A raised boss on top of a pool cleaner has an 11 mm hole, through a wall 2.5 mm thick, where a supply cable could enter in another version; in this one it has to be shut, so that the pump doesn't draw unfiltered water there. The boss's top is flat to about 34 mm across, with room for 12 mm above it and at least 10 below. It must go in and come out by hand, stay put when the machine is knocked about, and last in sun and chlorine; 30,000 a year.

The only force is a slight suction that pulls the cap inward, so a soft plug is enough and needs no thread or seal. TPE moulds quickly and stretches over its own undercut.

An 11 mm stem fills the hole. Below the wall a bead, 12.2 mm across, catches 0.6 mm all round, and its cone leads it in. The stem is hollow, with an 8 mm core and a wall of about 1.5 mm, so the bead folds inward under a thumb's push. It is also stripped from the mould that way.

Above, a flange 22 mm across covers the hole, and suction pulls it tighter. A knob rises to 9.5 mm, with twelve grooves round it for wet fingers.

The part in build123d (millimetres):

```python
"""Deck cap."""

import math
from build123d import *

wall = 2.5
draft = 0.7


def tan(degrees):
    return math.tan(math.radians(degrees))


def cone(at, d, z0, z1, angle=draft):
    """A round boss or pin of diameter d at z0, narrowing toward z1; with a negative angle it widens."""
    plane, h = Plane((*at[:2], z0), x_dir=(1, 0, 0), z_dir=(0, 0, z1 - z0)), abs(z1 - z0)
    return Solid.make_cone(d / 2, d / 2 - h * tan(angle), h, plane) if angle else Solid.make_cylinder(d / 2, h, plane)


def rod(at, d, z0, z1):
    return cone(at, d, z0, z1, 0)


def around(solid, count, start=0):
    return [solid.rotate(Axis.Z, start + 360 * k / count) for k in range(count)]


with BuildPart() as cap:
    add([cone((0, 0), 22, 0, 2.2, 10), cone((0, 0), 17.5, 2.2, 9.5, 2), rod((0, 0), 11, -3, 0), cone((0, 0), 12.2, -wall - 0.1, -wall - 2.6, 20)])
    add(around(cone((9.6, 0), 3.4, 2.2, 10, -2), 12), mode=Mode.SUBTRACT)
    add(cone((0, 0), 8, -6, 7.3), mode=Mode.SUBTRACT)

result = cap.part
```
